The hook of a tooth key catches the far side of a tooth while a round pad pushes on the near side. Sizes are from the centre of its pivot.

- Pivot: a 2.9 mm pin with a tapered tip, 1.7 mm at the end. It is pushed in blind, with the hook up to 0.8 mm out of line.
- The pin crosses a gap 3 mm wide, with a floor 3.6 mm below the pivot. The hook must swing freely there.
- The pad is an oval, 9.4 mm wide and 12.1 mm high, centred 10 mm below the pivot.
- The tip must reach round teeth 7 to 11 mm wide that stand beside the pad.
- Load: 860 N between pivot and tip, on a 10 mm tooth, without staying bent.
- The tip must bite on a round crown and not skid sideways.
- The same hook must work to the left and to the right.
- 200 a year, dark finish, indoor use.

Left and right use means a hook that can be turned over, so both sides are alike: flat, and countersunk at the eye. The eye is 2.8 mm thick in the 3 mm gap, with a 3.1 mm bore that opens to 3.7 mm to catch the pin's tip.

The tip stands 20.1 mm from the pivot, and the throat curls back so the crown fits inside. The bend there stands up to 13.5 mm from the line of pull, so the claw widens to 5 mm and is 4.3 mm deep. The worst section is a little nearer the eye, 13.2 mm from that line, where the claw is only 4.6 mm wide and 4.24 mm deep. Bending gives 860 × 13.2 / 13.8 = 820 MPa, or about 1,020 MPa on the inside of the curve with the direct pull. That calls for 42CrMo4, hardened to 47 HRC, which yields at about 1,320 MPa.

Two notches make three points, the middle one 0.2 mm shorter to suit a round tooth. The outer points end in 0.5 mm lands and the middle one in a 1 mm land, so that they don't chip. It is milled from flat bar, notched, hardened and blackened.

CAD program (FreeCAD, mm):

```python
"""Claw, about the centre of its pivot, which runs along X.

It is drawn swung up. On a 10 mm tooth it is turned 160 degrees about X, which brings its tip down beside the pad.
"""

from math import atan2, cos, hypot, radians, sin, sqrt
import FreeCAD as App
import Part
from FreeCAD import Vector

NECK_R = 1.7
EYE_R, CLAW_W, HOOK_W = 3.5, 2.8, 5
EYE_BORE, EYE_SINK = 3.1, 3.7  # countersunk on both sides
TIP_Y, TIP_Z = 9, 18
TIP_LAND, BEVEL_L, BEVEL_ANGLE = 0.5, 1.8, 40  # the points end in lands, so that they don't chip
NOTCH_X, NOTCH_L, NOTCH_LEAN = 1, 0.65, 20  # two square vees that lean back up the bevel
MIDDLE_BACK = 0.2  # the middle point is shorter, so that all three meet a round tooth
FLARE_ANGLE, FLARE_FROM, FLARE_TO = 45, 5, 17  # the claw widens in this direction, between these distances from its eye

X_AXIS = Vector(1, 0, 0)


def tangent_arc(previous, end):
    """An arc that carries on smoothly from the previous edge."""
    start = previous.valueAt(previous.LastParameter)
    chord = end - start
    along = Vector(chord).normalize()
    to_middle = previous.tangentAt(previous.LastParameter) + along
    middle = start + to_middle * (chord.Length / 2 / to_middle.dot(along))
    return Part.Arc(start, middle, end).toShape()


def claw_blank():
    """The hook's side, about its eye: the throat curls back toward the eye, and the back is bevelled to the tip."""
    bevel = (
        TIP_Y + BEVEL_L * cos(radians(BEVEL_ANGLE)),
        TIP_Z + TIP_LAND + BEVEL_L * sin(radians(BEVEL_ANGLE)),
    )
    # the curl leaves the tip level
    curl = (16.6, 12.6)
    run, drop = curl[0] - TIP_Y, TIP_Z - curl[1]
    curl_r = hypot(run, drop) ** 2 / (2 * drop)
    half_turn = atan2(drop, run)
    curl_middle = (TIP_Y + curl_r * sin(half_turn), TIP_Z - curl_r * (1 - cos(half_turn)))

    def point(y, z):
        return Vector(-HOOK_W / 2, y, z)

    belly = Part.Arc(point(0, -3.3), point(12, -2.2), point(20, 5)).toShape()
    back = tangent_arc(belly, point(17, 17.8))
    crown = tangent_arc(back, point(*bevel))
    tip = Part.makePolygon([point(*bevel), point(TIP_Y, TIP_Z + TIP_LAND), point(TIP_Y, TIP_Z)])
    throat = Part.Arc(point(TIP_Y, TIP_Z), point(*curl_middle), point(*curl)).toShape()
    bend = tangent_arc(throat, point(14.6, 4.9))
    neck = tangent_arc(bend, point(0, 0.8))
    end = Part.LineSegment(point(0, 0.8), point(0, -3.3)).toShape()

    outline = Part.Wire([belly, back, crown] + tip.Edges + [throat, bend, neck, end])
    hook = Part.Face(outline).extrude(X_AXIS * HOOK_W)
    eye = Part.makeCylinder(EYE_R, HOOK_W, Vector(-HOOK_W / 2, 0, 0), X_AXIS)
    eye = eye.rotated(Vector(), X_AXIS, -90)  # hides its seam in the hook
    blank = hook.fuse(eye).removeSplitter()

    corner = Vector(0, EYE_R, 0.8)
    neck_edge = min(blank.Edges, key=lambda edge: edge.CenterOfMass.distanceToPoint(corner))
    return blank.makeFillet(NECK_R, [neck_edge])


def prism(points, height):
    """A closed outline in XY, extruded by half the height each way."""
    corners = [Vector(x, y, -height / 2) for x, y in points]
    return Part.Face(Part.makePolygon(corners + corners[:1])).extrude(Vector(0, 0, height))


side = [(CLAW_W / 2, -2 * EYE_R), (CLAW_W / 2, FLARE_FROM), (HOOK_W / 2, FLARE_TO), (HOOK_W / 2, 2 * FLARE_TO)]
flare = prism(side + [(-x, y) for x, y in reversed(side)], 4 * FLARE_TO)
flare = flare.rotated(Vector(), X_AXIS, FLARE_ANGLE)

# three points
middle_depth = NOTCH_L - MIDDLE_BACK
notch_side = [
    (NOTCH_X + sqrt(2), -sqrt(2)),
    (NOTCH_X, 0),
    (NOTCH_X - middle_depth, -middle_depth),
]
notches = prism(notch_side + [(-x, y) for x, y in reversed(notch_side)], 6)
notches = notches.rotated(Vector(), X_AXIS, -NOTCH_LEAN)
notches = notches.translated(Vector(0, TIP_Y + NOTCH_L, TIP_Z))

claw = claw_blank().common(flare).removeSplitter()
claw = claw.cut(Part.makeCylinder(EYE_BORE / 2, HOOK_W, Vector(-HOOK_W / 2, 0, 0), X_AXIS))
for way in (1, -1):
    sink = Part.makeCone(EYE_SINK / 2, 0, EYE_SINK / 2, Vector(way * CLAW_W / 2, 0, 0), Vector(-way, 0, 0))
    claw = claw.cut(sink)
claw = claw.cut(notches).removeSplitter()

result = claw
Part.show(result)
```
